Each arm of an air gripper ends in a 26 mm bore that has to be closed against 0.7 MPa. Depths are from the arm's end face. A DIN 472 retaining ring, 26×1.2, holds the closure from outside, with its inner face 2.7 mm deep. The piston's rubber bumper lands on the closure's inner face at 7.7 mm. To let the ring snap in, the closure must go 0.5 mm further; the bore starts to narrow at 8.1 mm, at 30° a side, to 25 mm.

Sealing is by a stock O-ring, 23.5×1.5. The outer face is visible. Fitters push the part out from inside for repairs, so it needs no grip of its own. 3,000 a year.

Ring and bumper set the thickness at 5 mm. Air pushes on the 26 mm bore with 531 mm² × 0.7 MPa = 372 N, which is little for a disc that thick, so 6061-T6 is ample. It is turned from bar, faced on its visible side and clear anodised.

The outside is 25.9 mm. That slides freely in the bore and still lets the edge go 0.5 mm further in before it meets the cone.

The O-ring's groove is 23.6 mm across its floor, which stretches the ring slightly so that it stays put. The 1.5 mm cord then has 1.2 mm of height in the bore, a squeeze of 20 %. At 2 mm wide the groove is 74 % full, which leaves the rubber room to swell.

The groove sits in the middle of the rim, so the cap seals either way round.

The model, in OpenSCAD:

```openscad
// Cap. Along Z from the inner face; it may go in either way round.

$fn = 96;

mouth_d = 26;
cap_d = mouth_d - 0.1;
cap_t = 5;
oring_groove_d = 23.6;
oring_groove_w = 2;
oring_groove_at = (cap_t - oring_groove_w) / 2;

module cap() {
    rotate_extrude()
        difference() {
            square([cap_d / 2, cap_t]);
            translate([oring_groove_d / 2, oring_groove_at])
                square(oring_groove_w);
        }
}

cap();
```
